A flexible copper strap, 44 mm wide and 9 mm thick, is drawn against a terminal inside each of a breaker's three poles by an M8 screw that comes through the terminal and the strap from behind, tightened to 15 N·m; the part wanted here receives that screw and spreads its force, 4,500 times a year. From the screw's axis, the strap's end is 15 mm above and its flat face reaches 19 mm below before it curves away. No spanner can reach the place, a pocket 49 mm wide that closes 25 mm above the screw with corners of 14 mm radius, and the strap's other leg moves 19 mm in front of the clamped face.

The part has to be nut, pressure plate and its own spanner. I make it a block of S235, 42 mm wide and 8 mm thick, with an M8 thread through it.

A lip 4 mm thick hooks over the strap's end. When the screw is turned, the lip, as wide as the block, bears on that edge and stops the block from turning. It also lets the block hang in place before the screw arrives. The lip is 8.5 mm deep against a 9 mm strap, so it can't touch the terminal and steal the clamping force.

At 15 N·m the screw pulls about 9.4 kN. Over 42 × 28 mm less the hole that is some 8 MPa on the foils. The block ends 13 mm below the screw, 6 mm before the strap's curve, and leaves 11 mm to the moving leg.

Outline, step and thread are milled in one set-up; the back is faced in a second.

The part in build123d (millimetres):

```python
"""Strap clamp."""

import math
from functools import cache
from build123d import *

UP = (0, 0, 1)
ON_BASE = (Align.CENTER, Align.CENTER, Align.MIN)
STRAP_W = 44
STRAP_T = 9
STRAP_END, CLAMP_T, CLAMP_LOW, CLAMP_LIP, CLAMP_LIP_L = 15, 8, -13, 4, STRAP_T - 0.5  # STRAP_END and CLAMP_LOW are heights from the screw's axis; the rest are the block's thickness and the lip's thickness and depth


def outline(points):
    """A face through corners (u, v), or (u, v, radius) where the corner is round."""
    if sum(a[0] * b[1] - b[0] * a[1] for a, b in zip(points, points[1:] + points[:1])) < 0:
        points = points[::-1]
    corners = []
    for before, here, after in zip(points[-1:] + points[:-1], points, points[1:] + points[:1]):
        p = Vector(here[:2])
        if len(here) == 2:
            corners.append([p])
            continue
        u, v = (Vector(before[:2]) - p).normalized(), (Vector(after[:2]) - p).normalized()
        half, r = math.acos(u.dot(v)) / 2, here[2]
        corners.append([p + u * (r / math.tan(half)), p + (u + v).normalized() * (r / math.sin(half) - r), p + v * (r / math.tan(half))])
    edges = []
    for corner, following in zip(corners, corners[1:] + corners[:1]):
        if len(corner) == 3:
            edges.append(Edge.make_three_point_arc(*corner))
        if (following[0] - corner[-1]).length > 1e-6:
            edges.append(Edge.make_line(corner[-1], following[0]))
    return Face(Wire(edges))


def patch(u0, u1, v0, v1, radius=0):
    return outline([(u, v, radius) if radius else (u, v) for u, v in ((u0, v0), (u1, v0), (u1, v1), (u0, v1))])


def drill(d, depth, way, *places):
    """Holes in the open part, from each place along way."""
    with Locations(*[Plane(p, z_dir=way) for p in places]):
        Cylinder(d / 2, depth, align=ON_BASE, mode=Mode.SUBTRACT)


@cache
def make_strap_clamp():
    """It hangs on the strap's end by its lip, which keeps it from turning where no spanner reaches. From the screw's axis on the clamped face: y is up as it hangs, z points away from the terminal."""
    half = STRAP_W / 2 - 1
    with BuildPart() as clamp:
        extrude(Plane.XY.offset(-CLAMP_LIP_L) * patch(-half, half, CLAMP_LOW, STRAP_END + CLAMP_LIP, 3), CLAMP_LIP_L + CLAMP_T)
        extrude(patch(-half, half, CLAMP_LOW, STRAP_END), -CLAMP_LIP_L, mode=Mode.SUBTRACT)
        drill(8, CLAMP_T, UP, (0, 0, 0))
    return clamp.part


result = make_strap_clamp()
```
